This shaft carries one wheel of an indoor robot, so that the gearhead only has to turn it. Distances are from the gearhead's face, outward.

- Gearhead shaft: 8 mm, 22 long, with a 3 × 3 × 10 key from 3.5 to 13.5. A 2.5 mm pilot surrounds it.
- Two ball bearings, 15 bore and 5 wide, starting at 4.5 and 17.5, with a loose tube between their inner rings. Those rings are 17.9 outside. A standard 1 mm retaining ring for 15 mm shafts follows the outer bearing.
- Wheel hub: 10 mm bore from 27.5 to 41, driven by a 3 × 3 × 10 key from 29.5. A screw with a 2.5 mm dog point enters at 36, 90 degrees from the key.
- Torque 2 N·m at peak. Wheel load 383 N in a shock, acting as far in as 7.3 mm behind the gearhead's face, with 26 N sideways at the tread, 76.2 mm from the axis.
- No seals; dry rooms. 240 a year.

The critical place is the step down to the hub. There 383 N acts on a 34.8 mm lever and 26 N on one of 76.2 mm: 15.3 N·m, or about 157 MPa in a 10 mm section. Stainless 303 stands that, turns well and needs no coating on its seats.

The shaft is turned 45 mm long, with a 17.5 mm collar behind the inner bearing. Only the two seats are 15.01 mm and tight; between them it is relieved to 14.9, so the inner bearing, once past the outer seat, slides freely up to its own.

The gearhead's shaft enters an 8 mm socket. Its keyway is broached, and a broach needs somewhere to end, so I drill a 4 mm cross hole at 14.5 mm. It falls in the relief and leaves both seats whole.

The outer keyway is milled 1.8 mm deep and runs out at the end, so the hub slides on over its key. A 2.6 mm hole, 1.8 deep, takes the dog point.

The model, in FreeCAD:

```python
"""Wheel shaft."""

import FreeCAD as App
import Part
from FreeCAD import Vector

WHEEL_X = 132
RING_T = 2
RING_GAP = 39
STAR_T = 4
HUB_L = 10
SHAFT_D, SHAFT_END = 10, 174.5
KEY = 3
KEY_SHAFT = 1.8
KEY_HUB = 1.4
DOG_HOLE = 2.6
DOG_DEEP = 1.8
STAR_X = WHEEL_X + RING_GAP / 2 + RING_T
HUB_X = STAR_X + STAR_T
ARM_X = 98.5
ARM_T = 5
STANDOFF_L = 25
FLANGE_AT = 2  # from the gearhead's face to the housing's flange, on which the standoffs end
MOTOR_X = ARM_X + ARM_T + STANDOFF_L - FLANGE_AT  # the gearhead's face
MOTOR_SHAFT = 8
MOTOR_SHAFT_L = 22
BEARING_BORE = 15
BEARING_W = 5
BEARING_AT = (4.5, 17.5)  # from the gearhead's face
RUN_OUT_AT, RUN_OUT_D = 14.5, 4  # the cross hole in which the socket's keyway ends
CIRCLIP_T, CIRCLIP_GROOVE = 1, 14.3  # DIN 471 for 15 mm


def lathed(*points):
    """A solid of revolution about z from its (radius, z) corners."""
    corners = [Vector(r, 0, z) for r, z in points]
    profile = Part.Face(Part.makePolygon(corners + corners[:1]))
    return profile.revolve(Vector(0, 0, 0), Vector(0, 0, 1), 360)


HUB_PILOT_L = STAR_T - 0.5
SHAFT_SHOULDER = HUB_X - HUB_PILOT_L - MOTOR_X
SHAFT_L = SHAFT_END - MOTOR_X
SHAFT_HEAD = BEARING_AT[0] - 1.5
GROOVE_AT = BEARING_AT[1] + BEARING_W
KEYWAY_AT, DOG_AT = HUB_X - MOTOR_X - 1.5, HUB_X - MOTOR_X + HUB_L / 2
SHAFT_COLLAR, SEAT_D, END_D, SOCKET_END = 17.5, BEARING_BORE + 0.01, SHAFT_D - 0.02, MOTOR_SHAFT_L + 0.6  # k5 seats, a slip fit in the hub
GROOVE = (GROOVE_AT, GROOVE_AT + CIRCLIP_T + 0.1)
BETWEEN = (BEARING_AT[0] + BEARING_W, BEARING_AT[1])  # the room between the two bearings
RELIEF_D, RELIEF = BEARING_BORE - 0.1, (BETWEEN[0] + 1, BETWEEN[1] - 1)  # only the seats are tight
SHAFT_END_PROFILE = [(SHAFT_D / 2 - 0.5, SHAFT_L), (END_D / 2, SHAFT_L - 0.5), (END_D / 2, SHAFT_SHOULDER), (RELIEF_D / 2 - 0.5, SHAFT_SHOULDER), (RELIEF_D / 2, SHAFT_SHOULDER - 0.5), (RELIEF_D / 2, GROOVE[1])]
SHAFT_HEAD_PROFILE = [(SEAT_D / 2, BEARING_AT[0]), (SHAFT_COLLAR / 2, BEARING_AT[0]), (SHAFT_COLLAR / 2, SHAFT_HEAD)]
SHAFT_GROOVE = [(CIRCLIP_GROOVE / 2, GROOVE[1]), (CIRCLIP_GROOVE / 2, GROOVE[0]), (SEAT_D / 2, GROOVE[0])]
SHAFT_RELIEF = [(SEAT_D / 2, RELIEF[1]), (RELIEF_D / 2, RELIEF[1]), (RELIEF_D / 2, RELIEF[0]), (SEAT_D / 2, RELIEF[0])]
SHAFT_SOCKET = [(MOTOR_SHAFT / 2 + 0.4, SHAFT_HEAD), (MOTOR_SHAFT / 2, SHAFT_HEAD + 0.4), (MOTOR_SHAFT / 2, SOCKET_END), (MOTOR_SHAFT / 2 - 0.1, SOCKET_END), (MOTOR_SHAFT / 2 - 0.1, SOCKET_END + 0.6), (0, SOCKET_END + 0.6)]
SHAFT = [(0, SHAFT_L), *SHAFT_END_PROFILE, *SHAFT_GROOVE, *SHAFT_RELIEF, *SHAFT_HEAD_PROFILE, *SHAFT_SOCKET]

shaft = lathed(*SHAFT)

# the keyway runs out at the end
floor, r = SHAFT_D / 2 - KEY_SHAFT, KEY / 2
left, right = Vector(floor, -r, KEYWAY_AT + r), Vector(floor, r, KEYWAY_AT + r)
round_end = Part.Arc(left, Vector(floor, 0, KEYWAY_AT), right).toShape()
sides = Part.makePolygon([right, Vector(floor, r, SHAFT_L + 1), Vector(floor, -r, SHAFT_L + 1), left])
keyway = Part.Face(Part.Wire([round_end, *sides.Edges])).extrude(Vector(KEY, 0, 0))
shaft = shaft.cut(keyway)

dog_hole = Part.makeCylinder(DOG_HOLE / 2, DOG_DEEP + 1, Vector(0, END_D / 2 - DOG_DEEP, DOG_AT), Vector(0, 1, 0))
shaft = shaft.cut(dog_hole)

# for the gearhead's key
socket_keyway = Part.makeBox(MOTOR_SHAFT / 2 + KEY_HUB, KEY, RUN_OUT_AT - SHAFT_HEAD, Vector(0, -KEY / 2, SHAFT_HEAD))
shaft = shaft.cut(socket_keyway)

run_out = Part.makeCylinder(RUN_OUT_D / 2, SEAT_D / 2)
run_out.Placement = App.Placement(Vector(0, 0, RUN_OUT_AT), App.Rotation(Vector(1, 1, 1), 120))  # along x
shaft = shaft.cut(run_out)

result = shaft.removeSplitter()
Part.show(result)
```
